- Rear wall of a small drawer for remotes and leads in a media cabinet.
- Datum: middle of the wall's inner face, at the drawer's lower edge.
- The drawer is 449.8 mm wide outside, to suit its slides. Its sides are 15 mm thick and 108 mm high.
- Each side ends in four dovetails, 8.8 mm long, 9.3 mm wide at the root and 13.7 mm at the tip, with 14° flanks and rounded inner ends. They are centred 14, 40.7, 67.3 and 94 mm up, and slide in from the left and right.
- A 6 mm bottom enters the inner face 14 mm up, nearly 6 mm deep.
- The cabinet's back is 33 mm behind the datum.
- Contents of 7 kg press on this wall, with some 70 N, when the drawer is jerked open.
- Two per cabinet, 1,200 a year.

A jerk pushes this wall off the sides, so the joint must lock in that direction. The sockets are wider inside than at the inner face, 14 mm against 9.5 mm, so the wall cannot come off backwards even if the glue ages.

The wall is 15 mm maple, 108 mm high, moulded with eased edges. Sockets 9 mm deep leave 6 mm of wood behind them, so the rear face stays closed. They are cut with the piece lying flat, by one 14° dovetail bit. The bit leaves rounded ends, where the tails seat, and that sets the drawer's width.

The bottom's groove is 6.4 mm wide and 6 mm deep. It runs out at both ends, which is simplest to rout. Its height is that of the lowest sockets, so the tails fill the openings and nothing shows from the side.

CAD program (FreeCAD, mm):

```python
"""Shallow back."""

import math

import FreeCAD as App
import Part
from FreeCAD import Vector

EASE = 1.5  # radius on the long edges of moulded stock
SHEET_FIT = 0.4  # room for a sheet at its thickest: plywood 6 to EN 315
PLY = 6  # the drawer's bottom
PLY_GROOVE = PLY + SHEET_FIT
OPEN_H = 265
MIDDLE_W = 476
RAIL_H = 25
SHALLOW_H = (OPEN_H - RAIL_H) / 2
LIP = 6
BOX_T = 15
BOTTOM_IN = 6
TAIL_W, TAIL_L, TAIL_IN, TAIL_SLOPE, FIRST_TAIL = 14, 9, 7.5, 14, 14  # half-blind dovetails
SLIDE_T = 13.1  # the middle of the side room that a side-mounted ball slide takes, 12.7 to 13.5
WIDE = MIDDLE_W - 2 * SLIDE_T
HIGH = SHALLOW_H - 2 * LIP
TAILS = 4
TAIL_PITCH = (HIGH - 2 * FIRST_TAIL) / (TAILS - 1)

# Moulded stock along x, with eased edges
stock = Part.makeBox(WIDE, BOX_T, HIGH, Vector(-WIDE / 2, -BOX_T, 0))
long_edges = [e for e in stock.Edges if e.BoundBox.XLength > WIDE / 2]
stock = stock.makeFillet(EASE, long_edges)

# Round-backed dovetail sockets at both ends, narrowing towards the inner face at y = 0
outer = TAIL_W / 2
inner = outer - TAIL_L * math.tan(math.radians(TAIL_SLOPE))
x = -WIDE / 2 + TAIL_IN
profile = Part.Face(Part.makePolygon([
    Vector(x, -TAIL_L, -outer),
    Vector(x, -TAIL_L, outer),
    Vector(x, 0, inner),
    Vector(x, 0, -inner),
    Vector(x, -TAIL_L, -outer),
]))
half_profile = Part.Face(Part.makePolygon([
    Vector(x, -TAIL_L, 0),
    Vector(x, -TAIL_L, outer),
    Vector(x, 0, inner),
    Vector(x, 0, 0),
    Vector(x, -TAIL_L, 0),
]))
straight = profile.extrude(Vector(-2 * TAIL_IN, 0, 0))
round_back = half_profile.revolve(Vector(x, 0, 0), Vector(0, 1, 0), 180)
left = straight.fuse(round_back).removeSplitter()
right = left.mirror(Vector(0, 0, 0), Vector(1, 0, 0))

sockets = []
for i in range(TAILS):
    up = Vector(0, 0, FIRST_TAIL + i * TAIL_PITCH)
    sockets += [left.translated(up), right.translated(up)]

# The bottom's groove, in the inner face
bottom_groove = Part.makeBox(
    WIDE + 2 * TAIL_IN,
    2 * BOTTOM_IN,
    PLY_GROOVE,
    Vector(-WIDE / 2 - TAIL_IN, -BOTTOM_IN, FIRST_TAIL - PLY_GROOVE / 2),
)

result = stock.cut(sockets).cut(bottom_groove).removeSplitter()
Part.show(result)
```
